- Job: the underside of a palm stapler. It covers a pressed steel frame, supports its anvil and rests on the table.
- Datum: the table, directly below the handle's pivot. Distances run forwards.
- Frame: 16 mm wide, from -0.5 to 63 mm. Its 1 mm floor has its underside at 1.8 mm height. From 56.2 mm on it forms the anvil, with its underside at 3.8 mm. Two bulges hang 1 mm below that at 59 mm, from 0.8 to 5.3 mm either side of the centre.
- Openings in the frame's floor: 3.6 mm long x 3.4 mm wide at 3.2 and 28 mm; a 6.6 mm round hole at 14 mm.
- A coil spring, 7 mm inside, stands on the frame around the round hole and must be kept central.
- The handle's round cheeks sweep a 14 mm radius about a point 17 mm up.
- A lock button, worked by finger, slides across the frame at 24.4 mm. It sticks out on both sides, down to 6.9 mm height.
- Paper lies ahead of 32 mm; stay below 6 mm height there.
- Load: 90 N down on the anvil at 59 mm.
- Indoor use, sweaty hands; 500,000 a year, with no loose fasteners.

The shell must hold the frame, prop the anvil and centre a spring, all without fasteners. I mould it in ABS, which is tough and lets hooks flex.

- **Hooks:** two split hooks pass through the frame's rectangular openings. Each prong sits on an arm 1 mm wide, cut free in the floor. To pass, it bends 0.45 mm at 7.5 mm, which strains it 1.5 x 1 x 0.45 / 7.5² = 1.2%. The floor is open under the barbs, so the mould needs no slides.
- **Anvil:** three ribs, 1.2 mm wide, pass beside its bulges and fill the 2 mm between floor and anvil.
- **Spring:** a hollow post, 6.2 mm at its foot, rises through the round hole to 8 mm height.
- **Rim:** it drops to 2.4 mm at the rear, under the handle's cheeks. Ahead of that it stays below 5.5 mm where the paper lies. At 24.4 mm a scallop on each side dips to 4.7 mm, which leaves 2.2 mm under the lock button for a fingertip.
- **Pocket:** 0.15 mm of room on each side of the frame, with 1° of draft.

The sides are solid, up to 3.7 mm thick, which costs cooling time and may show sink.

CAD program (CadQuery, mm):

```python
"""Base shell. The origin is on the table below the handle's pivot; x runs backwards, so the front lies at negative x."""

from math import cos, radians, sin, tan
import cadquery as cq

FRAME_T, FRAME_R, FRAME_HALF, FRAME_Z = 1, 0.8, 8, 1.8
FRAME_BEND = FRAME_Z + FRAME_T + FRAME_R
FRAME_WALL = [(-49.7, FRAME_BEND, 0), (-49.7, 5.3, 0.8), (-31.6, 5.3, 2.5), (-31.6, 21.6, 1), (-23, 24, 3), (-11, 19.8, 3),
              (0, 20.9, 3), (12.4, 20.9, 3.8), (12.4, 15.3, 3.8), (0.5, FRAME_BEND, 0)]
ANVIL_FRONT, ANVIL_RISE, RAMP_X, RAMP_ANGLE = -63, 2, -53.1, 45
RAMP_L = (ANVIL_RISE - (2 * FRAME_R + FRAME_T) * (1 - cos(radians(RAMP_ANGLE)))) / sin(radians(RAMP_ANGLE))
PAD_X = RAMP_X - (2 * FRAME_R + FRAME_T) * sin(radians(RAMP_ANGLE)) - RAMP_L * cos(radians(RAMP_ANGLE))
HOOK_XS, HOOK_WINDOW = (-28, -3.2), (3.6, 3.4)
LIFT_X = -14
LOCK_X = -24.4
GAP = 0.15
BASE_ROWS = [(0, 0, -64.6, 10.3, 1, 5), (0.8, 0, -65.5, 11.4, 2, 7.5), (2.4, 0, -65.9, 11.9, 2.6, 9.4), (4.4, 0.02, -65.3, 11.6, 2.3, 9.2), (5.4, 0.035, -64.4, 10.6, 1.6, 8.6)]
BASE_DIP = [(-19.5, 8), (-19.5, 6.2), (-15, 4), (-8, 3.4), (-4, 2.4), (5, 2.4), (5, 8)]
SCALLOP = (6.6, 4.7)  # diameter, bottom
ANVIL_RIBS, BASE_RIB, POST = (-6.2, 0, 6.2), 1.2, (6.2, 8)
HOOK_ARM, HOOK_BARB, HOOK_Z = 9, 0.55, FRAME_Z + FRAME_T + 0.1


def outline(plane, corners):
    """Sketches a closed outline with rounded corners."""
    points = [cq.Vector(x, y) for x, y, _ in corners]
    line = cq.Workplane(plane)
    for k, (_, _, r) in enumerate(corners):
        corner = points[k]
        back = (points[k - 1] - corner).normalized()
        ahead = (points[(k + 1) % len(points)] - corner).normalized()
        angle = back.getAngle(ahead) / 2
        start = corner + back * (r / tan(angle))
        line = line.lineTo(start.x, start.y) if k else line.moveTo(start.x, start.y)
        if r:
            middle = corner + (back + ahead).normalized() * (r / sin(angle) - r)
            end = corner + ahead * (r / tan(angle))
            line = line.threePointArc((middle.x, middle.y), (end.x, end.y))
    return line.close()


def block(xs, ys, zs):
    return cq.Workplane("XY", origin=(xs[0], ys[0], zs[0])).box(
        xs[1] - xs[0], ys[1] - ys[0], zs[1] - zs[0], centered=False
    )


def both(y0, y1):
    """A span across the stapler and its mirror image."""
    return (y0, y1), (-y1, -y0)


pocket = FRAME_HALF + GAP
sections = []
for z, slope, front, half, rear, tail in BASE_ROWS:
    corners = [(front + 32, half, half - 7.8), (-20 + 32, half, 80), (rear + 32, tail, 2.5)]
    plane = cq.Plane((-32, 0, z), (1, 0, slope), (-slope, 0, 1))
    sections.append(outline(plane, corners + [(x, -y, r) for x, y, r in corners[::-1]]).val())
shell = cq.Workplane(obj=cq.Solid.makeLoft(sections))

dip = outline("XZ", [(x, z, 2 * (0 < k < 5)) for k, (x, z) in enumerate(BASE_DIP)]).extrude(30, both=True)
shell = shell.cut(dip)

length = FRAME_WALL[-1][0] - ANVIL_FRONT + 2 * GAP
flare = 6 * tan(radians(1))
shell = shell.cut(
    cq.Workplane("XY", origin=(ANVIL_FRONT - GAP + length / 2, 0, FRAME_Z))
    .rect(length, 2 * pocket)
    .workplane(offset=6)
    .rect(length + 2 * flare, 2 * (pocket + flare))
    .loft(ruled=True)
)
shell = shell.cut(
    cq.Workplane("XZ", origin=(LOCK_X, 0, SCALLOP[1] + SCALLOP[0] / 2))
    .circle(SCALLOP[0] / 2)
    .extrude(15, both=True)
)
for y in ANVIL_RIBS:
    shell = shell.union(
        block((ANVIL_FRONT - 0.5, PAD_X), (y - BASE_RIB / 2, y + BASE_RIB / 2), (FRAME_Z, FRAME_Z + ANVIL_RISE))
    )

# lift spring's post
draft = (POST[1] - FRAME_Z) * tan(radians(1))
shell = shell.union(
    cq.Workplane("XZ", origin=(LIFT_X, 0, 0))
    .polyline([
        (POST[0] / 2 - BASE_RIB, FRAME_Z),
        (POST[0] / 2, FRAME_Z),
        (POST[0] / 2 - draft, POST[1]),
        (POST[0] / 2 - BASE_RIB + draft, POST[1]),
    ])
    .close()
    .revolve(360, (0, 0, 0), (0, 1, 0))
)

edge, top = HOOK_WINDOW[1] / 2 - 0.1, HOOK_Z
for x in HOOK_XS:  # split snap hooks on arms cut free in the floor
    shell = shell.cut(block((x + 1.5 - HOOK_ARM, x + 2.5), (-edge - 1, edge + 1), (0, FRAME_Z)))
    for ys in both(edge - 1, edge):
        shell = shell.union(block((x + 1.5 - HOOK_ARM, x + 1.5), ys, (0, FRAME_Z)))
    hook = (
        cq.Workplane("YZ", origin=(x, 0, 0))
        .polyline([
            (edge - 1, FRAME_Z), (edge, FRAME_Z), (edge, top), (edge + HOOK_BARB, top),
            (edge + HOOK_BARB, top + 0.4), (edge - 0.2, top + 1.6), (edge - 1, top + 1.6),
        ])
        .close()
        .extrude(1.3, both=True)
    )
    shell = shell.union(hook).union(hook.mirror("XZ"))

result = shell
```
